Please draw the last piece of cloth on the back of a powered glove's finger. It carries the fitting that holds the far end of an air actuator, and a pocket for the fingertip is sewn round its edge.

Zero is the seam to the cloth behind, which is 25 mm wide. Posts 12 mm across and 4.4 mm along the finger come up through the cloth at 0 and at 19.5 mm. The plate below the first reaches to 5.5 mm; the plate below the second runs from 8 to 28.5 mm, is 18 mm wide and has a rounded front. The cloth has to fold between the two plates, by up to 37.5°.

The actuator pushes the front fitting forward with 15 N, 14 mm above the cloth. Quantity: 120,000 a year, four to a glove.

I cut this from 2 mm stretch neoprene with a steel-rule die. It bends in the 2.5 mm between the two plates, so it must be soft there and have no seam.

The strip keeps the 25 mm width of the cloth behind it for 18 mm and then ends in half an ellipse 13 mm long, 31 mm in all. That leaves 2.5 mm of cloth ahead of the front plate and 3.5 mm beside it, enough to sew the pocket on without hitting the plate. The rounded end also lets the pocket's seam run on round the finger without a corner.

The post at 19.5 mm gets a whole slot, 12 × 4.4 mm. The one at zero gets half a slot, since the cloth behind brings the other half. At either one about 13 mm of width is left, so 15 N gives 0.6 MPa.

CAD program (build123d, mm):

```python
"""Fingertip panel."""

from build123d import *

CLOTH = 2  # knit-faced stretch neoprene; made as "fabric"
STRIP_W = 25  # cloth along a digit
TIP_MARGIN = 11.5  # cloth beyond the middle of a tip bracket
FINGER_NOSE = 13
TIP_PITCH = 18
BRACKET_SHIFT = 1.5
POST_L = 12
POST_W = 4.4
TIP_FOOT = TIP_PITCH + BRACKET_SHIFT  # from the last clip
FINGERTIP = (TIP_MARGIN, FINGER_NOSE)


def tongue(width, full, nose):
    """A strip that is full long at its whole width and ends in half an ellipse."""
    with BuildSketch() as pattern:
        with BuildLine():
            Polyline((-width / 2, full), (-width / 2, 0), (width / 2, 0), (width / 2, full))
            add(Edge.make_ellipse(width / 2, nose, Plane((0, full, 0)), 0, 180))
        make_face()
    return pattern.face()


def tip_pattern(margin, nose):
    """From the last clip to the rounded tip."""
    with BuildSketch() as pattern:
        add(tongue(STRIP_W, TIP_FOOT + margin - nose, nose))
        with Locations((0, 0), (0, TIP_FOOT)):
            SlotOverall(POST_L, POST_W, mode=Mode.SUBTRACT)
    return pattern.face()


pattern = tip_pattern(*FINGERTIP)
thickness = CLOTH

with BuildPart() as cloth:
    extrude(pattern, thickness, dir=(0, 0, -1))

result = cloth.part
```
